In a partial hand prosthesis, this part carries three powered fingers and passes their load into the palm of the socket.

Datum: socket edge at the middle finger. X points to the fingertips, Y to the little finger, Z out of the back of the hand.

- Three finger blocks need upright faces at X −2, −4 and −11, centred at Y −24, −1 and 22.
- Each block has clearance holes for two M3 screws, at Z −13.5 and −2.5.
- The socket's seat is flat at Z −25.8, with M3 clearance holes from the palm at X −25, Y ±11. The plate is bedded there in epoxy, tabs and all.
- Beside the ball of the thumb the socket's palm ends at Y −29 at X −22, and at Y −25.4 at X −30.
- From X −12 back to −30 the hand comes down to Z −20, for Y below 12; behind that it comes lower.
- Motor leads pass each block from 5.1 mm on the little-finger side of its centre.
- Load: 49 N along Z on each finger, 56 mm ahead of its face.
- Exposed to sweat; 150 a year.

Three upright faces at three depths must share one flat seat, so I make a comb and bend up its teeth. It is laser cut from 4 mm 304 stainless, which stands sweat. The holes are drilled and tapped in a jig after bending, because the bends would otherwise shift them.

Each tab is 10 mm wide, which keeps it inside the lead's 5.1 mm limit. Its weakest section is across the lower M3 hole, where 7 mm of width is left. The load gives 49 N × 57.8 mm = 2830 N mm, and 7 × 4² / 6 = 18.7 mm³, so 152 MPa against a yield of about 205. In 3 mm sheet it would be about 267 MPa and the tab would yield.

The index tooth needs a deeper spine beside it. With the spine's front edge straight at X −21, the tooth's slanted edge on the thumb side would leave a neck only 2.85 mm wide. There 49 N × 63.4 mm = 3110 N mm, and 2.85 × 4² / 6 = 7.6 mm³, so 409 MPa before any twist, twice the yield. So between the index and middle teeth I bring that edge forward to X −12 at the index tooth and X −14 at the middle one, 2 mm behind their bends, with the same 1.5 mm corners. The neck is then 8 mm wide and bears about 165 MPa, twist included.

The inside bend radius equals the thickness, 4 mm. Between the middle and ring teeth the spine is 8 mm wide. Its top lies at Z −21.8, under the hand. The tabs end 5 mm above the upper screw.

CAD program (CadQuery, mm):

```python
"""Mounting plate."""

import cadquery as cq

MOTOR_Z = 12.5
BLOCK_X = (-29, -21)
BLOCK_SCREWS_Z = (-1, 10)
FINGERS = {"index": (2, -24), "middle": (0, -1), "ring": (-7, 22)}  # where each leaves the socket
KNUCKLE_OUT = 25
MOUNT_T, MOUNT_Z, MOUNT_BACK, MOUNT_SPINE, TAB_W, TAB_TOP, MOUNT_BEND_R = 4, -25.8, -29, 8, 10, 2.5, 4
MOUNT_SCREWS = [(MOUNT_BACK + MOUNT_SPINE / 2, y) for y in (-11, 11)]
MOUNT_RELIEF = 2  # the spine's front edge stays so far behind a bend


def wide(width, middle=0):
    return middle - width / 2, middle + width / 2


TABS = [(x + KNUCKLE_OUT + BLOCK_X[0], y) for x, y in FINGERS.values()]  # the faces that carry the knuckle blocks


def mount_comb():
    """The mounting plate's flat part, as (x, y) or (x, y, corner radius); each tooth ends where its bend starts."""
    points = [(MOUNT_BACK, TABS[0][1] + 8, 3)]
    for k, (x, y) in enumerate(TABS):
        root, (left, right) = x - MOUNT_T - MOUNT_BEND_R, wide(TAB_W, y)
        front = MOUNT_BACK + MOUNT_SPINE if k else root - MOUNT_RELIEF  # filled forward beside the index tooth, whose neck would else be too narrow
        points += [(root - MOUNT_RELIEF, left, 1.5) if k else (root - 1, left), (root, left), (root, right), (front, right, 1.5)]
    return points + [(MOUNT_BACK, TABS[-1][1] - 1, 3)]


outer = MOUNT_BEND_R + MOUNT_T
comb = mount_comb()
plate = cq.Workplane("XY", origin=(0, 0, MOUNT_Z)).polyline([p[:2] for p in comb]).close().extrude(MOUNT_T)
for x, y, radius in (p for p in comb if len(p) == 3):
    corner = cq.selectors.NearestToPointSelector((x, y, MOUNT_Z + MOUNT_T / 2))
    plate = plate.edges("|Z").edges(corner).fillet(radius)

for x, y in TABS:
    tab = (
        cq.Workplane("XZ", origin=(0, y, 0))
        .moveTo(x - outer - 1, MOUNT_Z)
        .lineTo(x - outer, MOUNT_Z)
        .tangentArcPoint((x, MOUNT_Z + outer), relative=False)
        .lineTo(x, TAB_TOP)
        .lineTo(x - MOUNT_T, TAB_TOP)
        .lineTo(x - MOUNT_T, MOUNT_Z + outer)
        .tangentArcPoint((x - outer, MOUNT_Z + MOUNT_T), relative=False)
        .lineTo(x - outer - 1, MOUNT_Z + MOUNT_T)
        .close()
        .extrude(TAB_W / 2, both=True)
    )
    holes = (
        cq.Workplane("YZ", origin=(x, 0, 0))
        .pushPoints([(y, z - MOTOR_Z) for z in BLOCK_SCREWS_Z])
        .circle(1.5)
        .extrude(-MOUNT_T)
    )
    plate = plate.union(tab).cut(holes)

screws = cq.Workplane("XY", origin=(0, 0, MOUNT_Z)).pushPoints(MOUNT_SCREWS).circle(3 / 2).extrude(MOUNT_T)
result = plate.cut(screws)
```
